- Ties the two bulkheads beside a hammer arm, sets their distance and carries the arm's stop.
- Datum: middle of its front face; x across, z up, depth rearward.
- Bulkhead faces at x ±45. Their holes lie 6 mm behind the front face: M6 screws at z ±17 and z 0, reaching up to 14 mm in, and 5 × 16 dowels at z ±29, half their length in each piece.
- The bulkheads' pivot bores must come out in line. The dowels stay in this part when the bulkheads come off.
- Stop: two M6 screws from the front at x 0, z ±10.5, reaching 8.4 mm in.
- Floor and lid at z ±35. A motor comes within 14.5 mm of the front face.
- Load: 475 N on the stop, from 35 N m on the arm.
- One a year.

This is the piece that squares the frame, so it is a solid block, 90 × 70 × 12 mm, milled from 6061-T6 plate. Its two ends are the faces that set the bulkheads apart.

Screws clamp and dowels locate. Each end has three M6 threads 16 mm deep and two reamed holes of 4.98 mm, in which the dowels stay tight. At z ±29 they stand 58 mm apart, the widest place that still leaves 3.5 mm of metal above and below.

The 12 mm depth leaves 3 mm beside the M6 threads and 2.5 mm to the motor. The stop's screws are tapped right through.

With 475 N in the middle of 90 mm the bending moment is 10.7 N m. Across the section with the two stop holes that is about 8 MPa.

The part in OpenSCAD (millimetres):

```openscad
// Cross member. The origin is the middle of its rear face; x runs across, y up and z forward.

$fn = 96;

BODY_H = 76;
SHEET = 3;  // tub and lid
FRAME_H = BODY_H - 2 * SHEET;
NOTCH_W = 88;
PITCH = 1;  // M6
END_TAP = 16;
TAP_RUNOUT = 3;
DOWEL = [5, 16];
DOWEL_FIT = 0.02;  // tight by this in the cross member, and free by it in the bulkheads
PLATE = 12;  // rails, bulkheads and cross member
SLIP = 0.2;  // the dowels' holes are drilled this much under 5 mm, then reamed
BULKHEAD_X = NOTCH_W / 2 + 1;
CROSS_SCREW_Z = 17;
DOWEL_Z = 29;
PAD_SCREW_Z = [-10.5, 10.5];
SIDES = [-1, 1];  // left, right
eps = 0.01;

// Both holes go up from the origin, through the face at z = 0.
module tapped_hole(m, depth) {
    translate([0, 0, -eps]) {
        cylinder(d = m, h = depth + eps);
        cylinder(d = m - PITCH, h = depth + TAP_RUNOUT + eps);
    }
}

module dowel_hole() {
    translate([0, 0, -eps]) {
        cylinder(d = DOWEL[0] - DOWEL_FIT, h = DOWEL[1] / 2 + eps);
        cylinder(d = DOWEL[0] - SLIP, h = DOWEL[1] / 2 + TAP_RUNOUT + eps);
    }
}

difference() {
    translate([-BULKHEAD_X, -FRAME_H / 2, 0])
        cube([2 * BULKHEAD_X, FRAME_H, PLATE]);

    for (y = PAD_SCREW_Z)
        translate([0, y, -eps])
            cylinder(r = 3, h = PLATE + 2 * eps);

    for (i = SIDES) {
        for (j = [-1, 0, 1])
            translate([i * BULKHEAD_X, j * CROSS_SCREW_Z, PLATE / 2])
                rotate([0, -90 * i, 0])
                    tapped_hole(6, END_TAP);

        for (j = [-1, 1])
            translate([i * BULKHEAD_X, j * DOWEL_Z, PLATE / 2])
                rotate([0, -90 * i, 0])
                    dowel_hole();
    }
}
```
